The upper half of a drone's motor pod joins motor to arm and houses the speed controller. Datum: rotor axis at the arm's axis; x outward, z up, mm.
- Arm: 40 mm tube ending at x = -36, with a 6.2 mm hole on top at x = -70.
- Motor: flange at z = 30, four M5 on a 56 mm circle, a 34 mm spigot 4 deep, wires at (27, 0).
- Controller board: top face at z = 16, M3 at (-29, ±40), (27, ±41). Hot areas, 26 × 6 each, long in y at (47, -4) and long in x at (-11, 34) and (-3, -34), under 1 mm gap pads.
- Lower half: M4 from below at (-72, ±27), (-44, ±28), (43, ±28); 0.5 mm gap at z = 0, filled by a 0.8 mm foam gasket that sticks to this part.
- Lamp windows, 44 × 22, centred on z = 0 at y = ±62.
- Bumper: two M3 at x = 62, y = ±11, z = 5.
- 200 N lift, 10 N m torque; spray, 40 °C air.
- 16,000 a year.

Heat decides the material. The controller is shut in, so its warmth must leave through the shell, and die-cast A380 gives housing, motor mount and heat path in one piece.

Three ribs hang from the roof over the hot areas and stop 0.8 mm above the board, which presses the 1 mm pads by a fifth. The roof is 3.5 mm thick under the motor, the walls 2.2 mm with 2 degrees of draft.

A half sleeve, 48 mm outside, grips the tube from x = -80 to the pod's wall at -58, and a rib inside the pod grips it again at x = -44. A cast peg enters the tube's top hole, so the rotor stands upright without a gauge. Four of the M4 bosses lie beside the tube and clamp it; the two at the nose pull the halves together on lands.

The spigot's hole is cast at 34.3 mm. Screw holes and threads are drilled afterwards in one jig, which keeps them true to each other. Paint keeps off the pesticide.

The part in build123d (millimetres):

```python
"""Motor seat."""

import functools
import math
from build123d import *

def sin(angle):
    return math.sin(math.radians(angle))


def cos(angle):
    return math.cos(math.radians(angle))


def tan(angle):
    return math.tan(math.radians(angle))


def both(half):
    """The whole outline from its half at +x."""
    return half + [(-x, y) for x, y in reversed(half) if x]


def twin(half):
    """The whole outline from its half at +y."""
    return half + [(x, -y) for x, y in reversed(half) if y]


def rect(x0, x1, y0, y1):
    return [(x0, y0), (x1, y0), (x1, y1), (x0, y1)]


def polar(r, count, first=0):
    return [(r * cos(first + k * 360 / count), r * sin(first + k * 360 / count)) for k in range(count)]


UP = (0, 0, 1)
DOWN = (0, 0, -1)
SIDES = (1, -1)
PITCH = {"M2.5": 0.45, "M3": 0.5, "M4": 0.7, "M5": 0.8, "M6": 1}
ARM_D = 40
ARM_END = 36
SPLIT = 0.25  # each half of a clamp stops this far short of the tube's axis
PEG_D = 6
POD_PEG = -70
POD_PLAN = twin([(62, 24), (30, 62), (-30, 62), (-60, 27)])
POD_WALL, POD_DRAFT, SEAT_TOP, SEAT_ROOF, BOWL_BOTTOM = 2.2, 2, 30, 3.5, -55
POD_PROFILE = [(51, SEAT_TOP), (56, 23), (76, 12), (76, -10), (52, -24), (26, BOWL_BOTTOM)]
SLEEVE_D, SLEEVE_END = 48, -80
SLEEVE_SCREWS, SADDLE_SCREWS, LAND_SCREWS = twin([(-72, 27)]), twin([(-44, 28)]), twin([(43, 28)])  # four clamp the tube; two draw lands together
POD_SCREWS, POD_SCREW_Z, SLEEVE_EAR, SADDLE_RIB = SADDLE_SCREWS + LAND_SCREWS, -5, 7.5, 4.5
WINDOW_W = 44
WINDOW_H = 22
LENS_Y = 62
BUMPER_SCREWS = [(11, 5), (-11, 5)]
ESC_Z = 16
ESC_SCREWS = twin([(-29, 40), (27, 41)])
BRIDGES, HEAT_PAD = [(47, -4, 90), (-11, 34, 180), (-3, -34, 0)], (26, 6, 1)  # x, y and turn of each half bridge under its heat rib
HUB_PILOT = 34
MOTOR_SCREWS = polar(28, 4, 45)
PHASE_HOLE = (27, 0)
CUT = Mode.SUBTRACT


def inset(points, by):
    """The polygon with every side moved inward."""
    corners = list(zip(points[-1:] + points[:-1], points, points[1:] + points[:1]))
    turn = math.copysign(1, sum(b[0] * c[1] - c[0] * b[1] for _, b, c in corners))
    moved = []
    for a, b, c in corners:
        m, n = (Vector(p[1] - q[1], q[0] - p[0]).normalized() * turn for p, q in ((a, b), (b, c)))
        step = (m + n) * (by / (1 + m.dot(n)))
        moved.append((b[0] + step.X, b[1] + step.Y))
    return moved


def outline(points, r=0):
    """A sketch of the polygon, its corners rounded."""
    face = Face(Wire.make_polygon([(*p, 0) for p in points]))
    return face.fillet_2d(r, face.vertices()) if r > 0 else face


def slab(points, z0, z1, draft=0, r=0, on=Plane.XY):
    """The polygon extruded from z0 to z1, narrowing by the draft."""
    foot = on * outline(points, r).moved(Location((0, 0, z0)))
    if not draft:
        return Solid.extrude(foot, on.z_dir * (z1 - z0))
    top = on * outline(inset(points, abs(z1 - z0) * tan(draft)), r).moved(Location((0, 0, z1)))
    return Solid.make_loft([foot.outer_wire(), top.outer_wire()], ruled=True)


def peg(at, d, length, way=UP, draft=0):
    """A round boss, pin or hole that starts at its full diameter."""
    on = Plane(origin=at, z_dir=way)
    return Solid.make_cone(d / 2, d / 2 - length * tan(draft), length, on) if draft else Solid.make_cylinder(d / 2, length, on)


def turned(profile):
    """The profile (radius, z) revolved about z."""
    return Solid.revolve(Plane.XZ * outline(profile), 360, Axis.Z)


def strip(a, b, width):
    """The outline of a rib from a to b."""
    n = Vector(a[1] - b[1], b[0] - a[0]).normalized() * (width / 2)
    return [(p[0] + s * n.X, p[1] + s * n.Y) for p, s in ((a, 1), (a, -1), (b, -1), (b, 1))]


def common(first, *others):
    for other in others:
        first = (first & other).solids()[0]
    return first


def seat(at, way=UP):
    """The place of a screw or fitting whose z points that way."""
    return Plane(origin=at, z_dir=way).location


def drilled(holes):
    """Cutters for a table of holes (mouth, way in, size, depth). A size such as "M4" is tapped so deep, and drilled three pitches further."""
    cutters = []
    for at, way, size, depth in holes:
        if isinstance(size, str):
            r, pitch = float(size[1:]) / 2, PITCH[size]
            core, end = r - pitch / 2, depth + 3 * pitch
            profile = [(0, -1), (r, -1), (r, depth), (core, depth), (core, end), (0, end + 0.6 * core)]
        else:
            profile = [(0, -1), (size / 2, -1), (size / 2, depth), (0, depth + 0.3 * size)]
        cutters.append(seat(at, way) * turned(profile))
    return cutters


def centred(size):
    return rect(-size[0] / 2, size[0] / 2, -size[1] / 2, size[1] / 2)


@functools.cache
def pod_skin(side, wall=0):
    """The pod's upper (1) or lower (-1) half; with a wall, the room in it."""
    profile = inset(both(POD_PROFILE), wall)[:len(POD_PROFILE)]
    roof = SEAT_TOP - wall * SEAT_ROOF / POD_WALL
    walls = slab(inset(POD_PLAN, wall), side * (-1 if wall else SPLIT), roof if side > 0 else -60, POD_DRAFT, 12 - wall)
    return common(walls, turned([(0, SEAT_TOP + 5), (profile[0][0] - 3, SEAT_TOP + 5), *profile, (0, profile[-1][1])]))


def arm_bore(x0, x1):
    return peg((x0, 0, 0), ARM_D, x1 - x0, (1, 0, 0))


def pod_shell(side, features):
    """What the pod's upper and lower halves share: shell, half sleeve with its ears, saddle rib and two lamp windows."""
    (x, y), (ear_x, ear_y) = SADDLE_SCREWS[0], SLEEVE_SCREWS[0]
    ears = slab(rect(ear_x - 5.5, ear_x + 5.5, -ear_y - 5, ear_y + 5), side * SPLIT, SLEEVE_EAR if side > 0 else POD_SCREW_Z, 3, 4.5)
    sleeve = common(peg((SLEEVE_END - 1, 0, 0), SLEEVE_D, 40, (1, 0, 0)), slab(rect(SLEEVE_END, -44, -30, 30), side * SPLIT, side * 26, POD_DRAFT))
    ribs = [strip((x, -y), (x, y), SADDLE_RIB), *(strip((u, v), (1.4 * u, 1.4 * v), 2) for u, v in POD_SCREWS)]
    with BuildPart() as p:
        add([pod_skin(side), sleeve, ears])
        add(pod_skin(side, POD_WALL), mode=CUT)
        for feature in [*(slab(rib, side * 1, side * 40, -1.5) for rib in ribs), *features]:
            add(feature & pod_skin(side, POD_WALL / 2))
        add([peg((u, v, 0), 7.6, 1, (0, 0, side), -3) for u, v in LAND_SCREWS])
        add(arm_bore(SLEEVE_END - 1, -ARM_END), mode=CUT)
        add([slab(rect(-WINDOW_W / 2, WINDOW_W / 2, s * LENS_Y - 6, s * LENS_Y + 6), 0, side * WINDOW_H / 2, POD_DRAFT) for s in SIDES], mode=CUT)
    return p.part


SEAT_HOLES = ([((x, y, SEAT_TOP), DOWN, 5.5, 5) for x, y in MOTOR_SCREWS] + [((*PHASE_HOLE, SEAT_TOP), DOWN, 12, 5)]
              + [((x, y, SPLIT), UP, "M4", 9) for x, y in SLEEVE_SCREWS + POD_SCREWS] + [((x, y, ESC_Z), UP, "M3", 6) for x, y in ESC_SCREWS]
              + [((POD_PLAN[0][0], y, z), (-1, 0, 0), "M3", 8) for y, z in BUMPER_SCREWS])
machined = True

bosses = [peg((x, y, SPLIT), 8, 30, draft=-1.5) for x, y in POD_SCREWS] + [peg((x, y, ESC_Z), 6.5, 14, draft=-2) for x, y in ESC_SCREWS]
ribs = [slab(centred(HEAT_PAD), ESC_Z + 0.8 * HEAT_PAD[2], SEAT_TOP, -2, 2).moved(Location((x, y, 0), (0, 0, turn))) for x, y, turn in BRIDGES]
ribs += [slab(rect(56, 64, y - 3, y + 3), 1, 26, -1.5, 1) for y, _ in BUMPER_SCREWS]
with BuildPart() as p:
    add(pod_shell(1, bosses + ribs))
    add(peg((POD_PEG, 0, ARM_D / 2 + 1), PEG_D, 3, DOWN, 3))
    add(peg((0, 0, SEAT_TOP), HUB_PILOT + 0.3, 5, DOWN, -3), mode=CUT)
    if machined:
        add(drilled(SEAT_HOLES), mode=CUT)

result = p.part
```
